- Wearing runner under the camera dome of an aircraft that lands on its belly on rough grass.
- 100 a year, plus spares: it must be changed from outside.
- Datum: centre of the dome's rim; distances aft, heights down.
- Dome outside: half an ellipsoid, 112 half length, 72 half width, 82 deep.
- Ground line, set by the skids behind: 92 below the rim at 48 aft, rising rearward at 1 in 17. The dome must stay 12 mm clear of it.
- Behind the dome's 1.5 mm wall a support takes two 2.2 × 9.5 tapping screws, 52 and 78 aft, square to the surface.
- Load: 300 N upward at 48 aft, while sliding.
- The cameras look ahead, sideways and straight down past it; looking down, the rear lens's glass reaches 19 aft.

The runner has to touch the ground line behind the lenses' view straight down, so it begins 20 mm aft of the dome's centre and ends at 94 mm. It is 20 mm wide at most, which hides little to the sides. Its sole lies 92 mm below the rim, 10 mm deeper than the dome; with the slope of the ground line the window keeps its 12 mm.

It is printed in PETG, sole up. The upper face is cut to the dome's own curve, so the load spreads over the surface and not onto an edge. Both ends are faired, so that grass slides past.

The screw heads sit deep in 5.4 mm bores, with 2.5 mm of material under each. At the front screw more than 10 mm of sole could wear away before the head touches the ground, but the window loses clearance as the sole wears, so the shoe is changed well before that. Two screws and no bond make it quick to change.

The part in CadQuery (millimetres):

```python
"""Dome shoe. A runner behind the cameras' view of the ground. Its sole lies in line with both skids, so that the aircraft slides on these three and the window stays 12 clear.
y runs aft and z up; the centre of the dome's rim lies at x 0, y 308, z -78."""

import math
import cadquery as cq

DOME = (72, 112, 82, -78)  # half width, half length, depth, z of its rim
DOME_SHOE = ((328, 3, -162, -150, -158, 2, 2), (334, 7, -167, -148, -157, 2, 2.2), (344, 9.5, -170, -145, -155, 2, 2.4), (356, 10, -170, -140, -152, 2, 2.4),
             (372, 10, -162.5, -130, -145, 2, 2.4), (388, 8.5, -147, -118, -135, 2, 2.2), (402, 4, -126.5, -110, -122, 2, 2))  # rows: y, half width, keel z, crown z, z of the widest line, fullness above and below it (2 is an ellipse)
DOME_SHOE_SCREWS, SHOE_FLOOR = (360, 386), 2.5  # y; what is left of the shoe under each head
TURRET_AT = (308, -118)


def hit(shape, y):
    """The z where a line rising at x 0 first meets a shape."""
    line = cq.Edge.makeLine(cq.Vector(0, y, -200), cq.Vector(0, y, DOME[3]))
    return min(v.Z for v in line.intersect(shape).Vertices())


def seat(shape, y):
    """The plane where the line first meets a shape, facing down along the normal."""
    slope = hit(shape, y + 0.5) - hit(shape, y - 0.5)
    return cq.Plane(origin=(0, y, hit(shape, y)), xDir=(1, 0, 0), normal=(0, slope, -1))


def faired(rows, y):
    """The row at y, on curves that pass through the given rows and never overshoot them."""
    rates = [[(v - u) / (b[0] - a[0]) for u, v in zip(a, b)] for a, b in zip(rows, rows[1:])]
    slopes = [rates[0], *([2 * p * q / (p + q) if p * q > 0 else 0 for p, q in zip(a, b)] for a, b in zip(rates, rates[1:])), rates[-1]]
    k = min(max(sum(row[0] <= y for row in rows) - 1, 0), len(rows) - 2)
    h = rows[k + 1][0] - rows[k][0]
    t = (y - rows[k][0]) / h
    return [(1 + 2 * t) * (1 - t) ** 2 * a + t * (1 - t) ** 2 * h * p + t * t * (3 - 2 * t) * b + t * t * (t - 1) * h * q
            for a, b, p, q in zip(rows[k], rows[k + 1], slopes[k], slopes[k + 1])]


def flank(rows, y, count=20):
    """Points up the left side of the section at y, from the keel to the crown."""
    _, half, keel, crown, widest, above, below = faired(rows, y)
    points = []
    for k in range(count + 1):
        angle = math.radians(180 * k / count - 90)
        c, s = max(math.cos(angle), 0), math.sin(angle)
        depth, n = (crown - widest, above) if s > 0 else (widest - keel, below)
        r = (c ** n + abs(s) ** n) ** (-1 / n)
        points.append((half * r * c if 0 < k < count else 0, widest + depth * r * s))
    return points


def section(rows, y):
    left = flank(rows, y)
    sides = (left, [(-x, z) for x, z in reversed(left)])
    return cq.Wire.assembleEdges([cq.Edge.makeSpline([cq.Vector(x, y, z) for x, z in side], parameters=list(range(len(side)))) for side in sides])


def hull(rows, count=18):
    """The body through the rows; the sections stand closer toward its ends."""
    front, rear = rows[0][0], rows[-1][0]
    stations = [front + (rear - front) * (t - 0.11 * math.sin(2 * math.pi * t)) for t in (k / count for k in range(count + 1))]
    return cq.Solid.makeLoft([section(rows, y) for y in stations])


def dome_body(inset=0.0):
    """Half an ellipsoid, hanging from its rim."""
    half_width, half_length, depth, rim = DOME
    angles = [math.radians(a) for a in (-6, 4, 14, 24, 34, 44, 54, 63, 71, 78, 83, 87)]
    return cq.Solid.makeLoft([
        cq.Wire.makeEllipse(
            (half_width - inset) * math.cos(a) * (1 + 0.03 * (a < 0)),
            (half_length - inset) * math.cos(a) * (1 + 0.03 * (a < 0)),
            cq.Vector(0, TURRET_AT[0], rim - (depth - inset) * math.sin(a)),
            cq.Vector(0, 0, 1),
            cq.Vector(1, 0, 0),
        )
        for a in angles
    ])


dome = dome_body()
DOME_SEATS = [seat(dome, y) for y in DOME_SHOE_SCREWS]

shoe = cq.Workplane(obj=hull(DOME_SHOE)).cut(cq.Workplane(obj=dome_body(-0.05)))
for place in DOME_SEATS:
    shoe = shoe.cut(cq.Workplane(place).workplane(offset=-1).circle(2.4 / 2).extrude(26))
    shoe = shoe.cut(cq.Workplane(place).workplane(offset=SHOE_FLOOR).circle(5.4 / 2).extrude(25 - SHOE_FLOOR))

result = shoe
```
